- Side plate of a box-shaped robot head that tilts on the end of a boom. This side takes the servo's torque.
- Datum: the tilt axis, with x toward the claw.
- A cross-shaped servo horn lies on the inner face at the axis. Its screw holes are on a 13 mm circle, at 45 degrees to x. Two 2 mm screws on a diagonal hold it, from outside.
- The horn's own centre screw, with a 4 mm head, must be reachable from outside after assembly.
- Two cross plates, 3 mm thick, lie parallel to x, centred 12 mm in front of the axis and 12 mm behind it. Each has two tabs, 8 mm long, at x = 25 and x = 43.
- Torque: 0.15 N m at stall.
- Handled by pupils; 1,000 a year.

At stall, the two horn screws share 150 / 13 = 11.5 N each, which 3 mm MDF carries easily. The plate is laser-cut from it, with square slots for the tabs.

Round the axis is an ear of 10 mm radius, which leaves 2.4 mm outside the screw holes. All four 2.2 mm holes are cut, so either diagonal can be used. The 4.3 mm centre hole passes the centre screw's head.

From the ear the outline flares to 33 mm deep at x = 18, ahead of the first slots. That depth leaves 3 mm of wood outside the four slots. They are 7.9 x 2.9 mm, 0.1 under the tabs for a press fit. The plate ends at x = 54, 7 mm past the last slot, with 5 mm corner radii for the pupils' hands.

The model, in FreeCAD:

```python
"""Driven head side."""

import math

import FreeCAD as App
import Part
from FreeCAD import Vector

SHEET = 3
PINCH = 0.1  # a slot is so much smaller than its tab, for a press fit; SHEET is measured for each batch
SLOT = SHEET - PINCH
SCREW_HOLE = 2.2
CENTRE_HOLE = 4.3  # passes a horn's centre screw
HORN_SCREW_R = 6.5
HORN_ANGLE = 45  # arms and screws lie on the diagonals
EAR_R = 10  # round the tilt axis
HEAD_L, HEAD_DEPTH, HEAD_R = 54, 33, 5
HEAD_NECK = 18  # where the ear has flared to the full depth
HEAD_FLARE_FROM, HEAD_EAR_SLOPE = 7, 4
HEAD_TAB, HEAD_TAB_X, HEAD_PLATE_Z = 8, (25, 43), 12


def polar(radius, angle):
    """Vector of that length, at an angle in radians from x."""
    return Vector(radius * math.cos(angle), radius * math.sin(angle), 0)


def sheet_slots(places, length):
    """Slots for tabs of that length."""
    long = length - PINCH
    return [Part.makeBox(long, SLOT, SHEET + 2, Vector(x - long / 2, y - SLOT / 2, -1)) for x, y in places]


def horn_holes():
    """Centre hole and four screw holes for a cross horn."""
    holes = [Part.makeCylinder(CENTRE_HOLE / 2, SHEET + 2, Vector(0, 0, -1))]
    for i in range(4):
        place = polar(HORN_SCREW_R, math.radians(HORN_ANGLE + 90 * i))
        holes.append(Part.makeCylinder(SCREW_HOLE / 2, SHEET + 2, place + Vector(0, 0, -1)))
    return holes


def head_side():
    """A head side, from the tilt axis along x: a round ear that flares into the box."""
    slope = math.radians(HEAD_EAR_SLOPE)
    touch = polar(EAR_R, slope + math.pi / 2)
    flare = touch + polar(HEAD_FLARE_FROM, slope)
    neck = Vector(HEAD_NECK, HEAD_DEPTH / 2, 0)
    corner = Vector(HEAD_L, HEAD_DEPTH / 2, 0)

    # the flare leaves the ear's straight line at a tangent
    chord = neck - flare
    half_turn = math.atan2(chord.y, chord.x) - slope
    flare_mid = flare + polar(chord.Length / 2 / math.cos(half_turn / 2), slope + half_turn / 2)

    upper = [
        Part.LineSegment(touch, flare).toShape(),
        Part.Arc(flare, flare_mid, neck).toShape(),
        Part.LineSegment(neck, corner).toShape(),
    ]
    lower = [e.mirror(Vector(0, 0, 0), Vector(0, 1, 0)) for e in reversed(upper)]
    end = Part.LineSegment(corner, Vector(corner.x, -corner.y, 0)).toShape()
    ear = Part.Arc(Vector(touch.x, -touch.y, 0), Vector(-EAR_R, 0, 0), touch).toShape()
    outline = Part.Wire(upper + [end] + lower + [ear])
    side = Part.Face(outline).extrude(Vector(0, 0, SHEET))

    corners = [e for e in side.Edges if e.CenterOfMass.x > HEAD_L - 0.01 and abs(e.CenterOfMass.y) > 1]
    side = side.makeFillet(HEAD_R, corners)
    return side.cut(sheet_slots([(x, way * HEAD_PLATE_Z) for x in HEAD_TAB_X for way in (-1, 1)], HEAD_TAB))


result = head_side().cut(horn_holes())
Part.show(result)
```
